In a cutter for tomato trusses, two toothed racks slide in a slot across the end of a block and move in opposite ways. This part closes the slot and limits their travel. Origin: the block's centre; y is the direction of travel.

- Block: x ±21, y ±26. M3 threads at x ±18.3, y ±18.
- Each rack carries a post that must pass through this part: 8 mm wide in y, x 6.4 to 11 on one rack and the opposite place on the other. Above this part the post's head is wider, x 2 to 11, and this part is put on over it.
- Post centres travel from y 10 to 26, and from -10 to -26. Both ends need a firm stop.
- The racks' ends come out as far as y ±30.
- Motor at its peak: up to 153 N on a stop.
- Sap and water; 40 a year.

One flat plate can be lid and end stop at once. Each post runs in its own window, 24 mm long: the 16 mm of travel plus the post's 8 mm. The window's ends are the stops, so there are no stop screws to set. Sideways the post has at least 1.5 mm of room, because the slot guides the rack.

The plate measures 46 x 68 mm. In y it reaches past the block to ±34, so the racks stay covered when fully open. That leaves a 4 mm bar beyond each window. With 153 N in the middle of its 12.5 mm span, this bar sees at most 60 MPa at 3 mm thickness.

304 stainless stands up to sap without a coating that the posts would wear off. Outline, windows and screw holes are laser-cut in one go.

The model, in CadQuery:

```python
"""Rack guide. Keeps the racks in; the ends of its windows stop the jaws. x and y run from the block's centre; z = 0 is the plate's underside, on the block's end."""

import cadquery as cq

CLEAR = {2.5: 2.9, 3: 3.4, 4: 4.5, 5: 5.5, 6: 6.6, 8: 9, 10: 11}


def grid(xs, ys):
    return [(x, y) for x in xs for y in ys]


def both(value, about=0):
    return (about - value, about + value)


BODY_X = 21
JAW_SHUT = 10
JAW_OPEN = 26
POST_W = 8
POST_X = 11
GUIDE_T, GUIDE_HALF, GUIDE_SCREWS = 3, 34, grid(both(18.3), both(18))


def block(xs, ys, zs, r):
    """A box between the given bounds, its upright edges rounded by r."""
    return (
        cq.Workplane("XY", origin=(xs[0], ys[0], zs[0]))
        .box(xs[1] - xs[0], ys[1] - ys[0], zs[1] - zs[0], centered=False)
        .edges("|Z")
        .fillet(r)
    )


near, far = JAW_SHUT - POST_W / 2, JAW_OPEN + POST_W / 2

guide = (
    block(both(BODY_X + 2), both(GUIDE_HALF), (0, GUIDE_T), 4)
    .cut(block((0, POST_X + 1.5), (near, far), (0, GUIDE_T), 1))
    .cut(block((-POST_X - 1.5, 0), (-far, -near), (0, GUIDE_T), 1))
    .faces(">Z")
    .workplane(origin=(0, 0, GUIDE_T))
    .pushPoints(GUIDE_SCREWS)
    .hole(CLEAR[3])
)

result = guide
```
